A small pusher propeller for the right side of a 70 g toy aircraft.
- It turns clockwise, seen from behind, at 25,000 rpm, and must push the aircraft forward at about 8 m/s.
- The motor's shaft is 1.0 mm across and stands 5 mm out of the motor's rear face. It is plain, without a flat or thread.
- The motor gives about 0.8 mN m at that speed, and 1.5 mN m when blocked.
- Room: a cylinder 49 mm across on the shaft's axis, from the motor's face to 10 mm behind it. The tail is just outside.
- Blades will hit grass and fingers. They should bend rather than break, and the owner must be able to replace the propeller by hand.
- 60,000 a year.

Polypropylene bends without cracking and moulds quickly, so hub and two blades are one piece.

The larger the disc, the less power a given thrust takes, so it fills most of the room: 46 mm across, with 1.5 mm left round the tips. At 8 m/s and 417 turns a second it advances 19 mm a turn. Beyond a radius of about 6 mm the blades are set steeper than that path: 25° against 17° at 10 mm, and 16° against 8° at the tip. The chord is widest, 7.3 mm, at a radius of 14 mm. Blades about 0.8 to 1 mm thick over most of their length can flex.

The hub is 3.8 mm across and 8 mm long. Its bore of 0.95 mm, held to 0.03 mm, grips about 4 mm of shaft and has a lead-in. A blocked motor puts 1.5/0.5 = 3 N on the bore's surface; that grip is to be tested. As a pusher, it is pressed on by its own thrust.

The model, in FreeCAD:

```python
"""Right propeller."""

import math
import FreeCAD as App
import Part
from FreeCAD import Vector

SHAFT_D = 1
SHAFT_OUT = 5
PRESS = 0.05
HUB_D, HUB_LENGTH, HUB_GAP, BLADE_PLANE = 3.8, 8, 0.6, 4
BLADE = [(1, 3, 1.3, 28), (3, 3.8, 1.2, 28), (6, 5.4, 1.05, 27), (10, 6.9, 0.95, 25), (14, 7.3, 0.9, 22), (18, 6.6, 0.85, 19), (21, 5, 0.85, 17), (22.4, 3, 0.8, 16), (23, 1.2, 0.8, 16)]


def flowing(rows, count):
    """Rows at even steps, on curves that pass through the given ones without overshooting them."""
    steps = [math.hypot(b[0] - a[0], max(abs(v - u) for u, v in zip(a[1:], b[1:]))) for a, b in zip(rows, rows[1:])]
    rates = [[(v - u) / h for u, v in zip(a, b)] for a, b, h in zip(rows, rows[1:], steps)]
    slopes = [rates[0], *([2 * p * q / (p + q) if p * q > 0 else 0 for p, q in zip(a, b)] for a, b in zip(rates, rates[1:])), rates[-1]]
    run, out = [sum(steps[:i]) for i in range(len(rows))], []
    for i in range(count):
        s = run[-1] * i / (count - 1)
        k = max(j for j in range(len(steps)) if run[j] <= s)
        t, h = (s - run[k]) / steps[k], steps[k]
        out.append([(1 + 2 * t) * (1 - t) ** 2 * a + t * (1 - t) ** 2 * h * p + t * t * (3 - 2 * t) * b + t * t * (t - 1) * h * q
                    for a, b, p, q in zip(rows[k], rows[k + 1], slopes[k], slopes[k + 1])])
    return out


def blade_section(radius, chord, thick, angle):
    """A cambered blade section; its forward edge leads."""
    turns = [2 * math.pi * (k + 4) / 16 for k in range(16)]
    across = [(math.cos(t), math.copysign(abs(math.sin(t)) ** 0.55, math.sin(t))) for t in turns]
    c, s = math.cos(math.radians(angle)), math.sin(math.radians(angle))
    points = [Vector(radius, -BLADE_PLANE + u * chord / 2 * s + v * thick / 2 / c + 0.03 * chord * (1 - u * u), -u * chord / 2 * c) for u, v in across]
    curve = Part.BSplineCurve()
    curve.interpolate(Points=points, PeriodicFlag=True, Parameters=[float(k) for k in range(17)])
    return Part.Wire([curve.toShape()])


def turned(straight):
    """A solid turned about the y axis, from the (y, radius) points of half its section."""
    points = [Vector(0, y, -r) for y, r in straight]
    section = Part.Face(Part.makePolygon(points + points[:1]))
    return section.revolve(Vector(0, 0, 0), Vector(0, 1, 0), 360)


def make_right_propeller():
    """Turns clockwise, seen from behind. The hub's forward face is at y = 0."""
    r, bore, depth = HUB_D / 2, (SHAFT_D - PRESS) / 2, SHAFT_OUT - HUB_GAP
    blade = Part.makeLoft([blade_section(*row) for row in flowing(BLADE, 18)], True, False, False, 8)
    other_blade = blade.rotated(Vector(0, 0, 0), Vector(0, 1, 0), 180)
    hub = turned([(0, 0), (0, r - 0.1), (-BLADE_PLANE, r), (0.6 - HUB_LENGTH, r - 0.1), (-HUB_LENGTH, r - 0.7), (-HUB_LENGTH, 0)])
    shaft_hole = turned([(0, 0), (0, bore + 0.3), (-0.3, bore), (-depth, bore), (-depth, 0)])
    return hub.multiFuse([blade, other_blade]).removeSplitter().cut(shaft_hole)


result = make_right_propeller()
Part.show(result)
```
